In a drawing robot, the marker leans on a rest that is keyed to a cross axle running freely through two side beams. Something has to stop that axle from turning, or the rest drops. The straps press the marker on the rest and twist the axle with an estimated 70 N mm. Taking the axle's centre as datum, a fixed peg stands 16 mm toward the tail at the same height. Axle and peg both have a cross section of 4.75 mm over 1.86 mm ribs, with ribs level and upright. Between the beam's inner face and the next post there are 8.2 mm. It is pushed on by hand, and the yearly need is 40,000.

A short link with a cross hole at each end, 16 mm apart, keys the axle to the peg. The twist becomes a pair of forces of 70 / 16 = 4.4 N.

That is little enough for half a grid unit of thickness, so the link is 3.8 mm thick and 7.8 mm wide. Each cross hole grips over 2 mm in its middle. At a mean radius of 1.65 mm each of the four ribs takes 70 / (4 × 1.65) = 11 N, on about 2.9 mm² of flank: some 4 MPa, which ABS stands easily. Outside that land the hole widens, so that the link slides on by hand.

A two-plate mould parts it in the middle plane, with draft on both halves and shallow pockets 0.95 mm deep between the holes. A round 4.95 mm hole sits midway.

The part in FreeCAD (millimetres):

```python
"""Thin link. The origin is the middle of its round hole, 8 mm toward the tail from the axle's centre; x runs toward the tail, z along the axle."""

import math
import FreeCAD as App
import Part
from FreeCAD import Vector

PITCH = 8
PLAY = 0.1
UNIT = PITCH - 2 * PLAY
HOLE_D = 4.95
SEAT_D = 6.2
SEAT_H = 0.8
AXLE_D = 4.75
AXLE_RIB = 1.86
CROSS_D, CROSS_RIB, CROSS_LAND, CROSS_EASE, CROSS_FLARE = AXLE_D - 0.02, AXLE_RIB - 0.02, 2.0, (0.3, 0.03), 0.09
DRAFT, LAND = 0.6, 2.0  # a round hole is parallel at most this far each side of the parting; in this thin link, 0.7
SLOPE = math.tan(math.radians(DRAFT))
BEAM_W, BEAM_RING = UNIT, 7.7
BEAM_RECESS = (2.4, 5.4, 1.6)
BEAM_SLIT = 1.0


def cross(d, rib, z):
    """The outline of a cross with round ends, at height z."""
    r, h = d / 2, rib / 2
    e = math.sqrt(r * r - h * h)
    edges = []
    for c, s in ((1, 0), (0, 1), (-1, 0), (0, -1)):
        def at(x, y):
            return Vector(c * x - s * y, s * x + c * y, z)

        edges += [
            Part.Arc(at(e, -h), at(r, 0), at(e, h)).toShape(),
            Part.LineSegment(at(e, h), at(h, h)).toShape(),
            Part.LineSegment(at(h, h), at(h, e)).toShape(),
        ]
    return Part.Wire(edges)


def slot_outline(a, b, r, z):
    """The outline of a slot along x from centre a to centre b, at height z."""
    p1, p2 = Vector(a.x, -r, z), Vector(b.x, -r, z)
    p3, p4 = Vector(b.x, r, z), Vector(a.x, r, z)
    return Part.Wire([
        Part.LineSegment(p1, p2).toShape(),
        Part.Arc(p2, Vector(b.x + r, 0, z), p3).toShape(),
        Part.LineSegment(p3, p4).toShape(),
        Part.Arc(p4, Vector(a.x - r, 0, z), p1).toShape(),
    ])


def tapered_pocket(length, width, depth, taper):
    """A rectangular pocket from z = 0 down, narrowing toward its floor."""
    wires = []
    for z, inset in ((0, 0), (-depth, depth * math.tan(math.radians(taper)))):
        x, y = length / 2 - inset, width / 2 - inset
        wires.append(Part.makePolygon([Vector(-x, -y, z), Vector(x, -y, z), Vector(x, y, z), Vector(-x, y, z),
                                       Vector(-x, -y, z)]))
    return Part.makeLoft(wires, True, True)


def turned(points):
    """A body of revolution about z from (radius, z) corners."""
    outline = Part.makePolygon([Vector(r, 0, z) for r, z in points + points[:1]])
    return Part.Face(outline).revolve(Vector(0, 0, 0), Vector(0, 0, 1), 360)


def flared_cross(*levels):
    """A cross along z through (z, how much wider than its land it is there)."""
    return Part.makeLoft([cross(CROSS_D + more, CROSS_RIB + more, z) for z, more in levels], True, True)


def cross_mouth(z, way):
    """The lead-in of a cross hole that opens toward way at z."""
    r = CROSS_D / 2
    return turned([(0, z - way * 0.6), (r - 1.1, z - way * 0.6), (r - 0.5, z), (0, z)])


def cross_hole(length):
    """A cross hole along z: it grips in its middle and widens toward both faces."""
    end = length / 2
    half = [(CROSS_LAND / 2, 0), (CROSS_LAND / 2 + CROSS_EASE[0], CROSS_EASE[1]), (end, CROSS_FLARE)]
    hole = flared_cross(*[(-z, more) for z, more in half[::-1]], *half)
    return hole.multiFuse([cross_mouth(way * end, way) for way in (1, -1)]).removeSplitter()


def beam_recess(depth):
    """The waisted pocket between two holes, from z = 0 down."""
    pocket = tapered_pocket(BEAM_RECESS[0], BEAM_RECESS[1], depth, 2 * DRAFT)
    for x in (-PITCH / 2, PITCH / 2):
        pocket = pocket.cut(Part.makeCone(BEAM_RING / 2 + 2 * depth * SLOPE, BEAM_RING / 2, depth, Vector(x, 0, -depth)))
    return pocket


def smooth_beam(holes, thick):
    """A studless beam along x through its holes, recessed on both faces between them, with a cross hole at each end."""
    ends = [(holes[0], holes[1]), (holes[-1], holes[-2])]
    top, bore, seat = thick / 2, HOLE_D / 2, SEAT_D / 2
    land = min(LAND, top - SEAT_H - 0.4)
    up = Vector(0, 0, top)

    beam = Part.makeLoft([
        slot_outline(holes[0], holes[-1], BEAM_W / 2, 0),
        slot_outline(holes[0], holes[-1], BEAM_W / 2 - top * SLOPE, top),
    ], True, True)
    recess = beam_recess(min(BEAM_RECESS[2], top / 2))
    for a, b in zip(holes, holes[1:]):
        beam = beam.cut(recess.translated((a + b) * 0.5 + up))
    round_hole = turned([(0, 0), (bore, 0), (bore, land), (bore + 0.03, top - SEAT_H), (seat - 0.02, top - SEAT_H),
                         (seat, top), (0, top)])
    for p in holes[1:-1]:
        beam = beam.cut(round_hole.translated(p))
    slit = tapered_pocket(1.8, BEAM_SLIT, SEAT_H, 2 * DRAFT)
    for end, inner in ends:
        beam = beam.cut(slit.translated(end + (inner - end) * 0.38 + up))
    beam = beam.fuse(beam.mirror(Vector(0, 0, 0), Vector(0, 0, 1))).removeSplitter()
    hole = cross_hole(thick)
    for end, inner in ends:
        beam = beam.cut(hole.translated(end))
    return beam.removeSplitter()


holes = [Vector(k * PITCH, 0, 0) for k in (-1, 0, 1)]

result = smooth_beam(holes, thick=PITCH / 2 - 2 * PLAY)
Part.show(result)
```
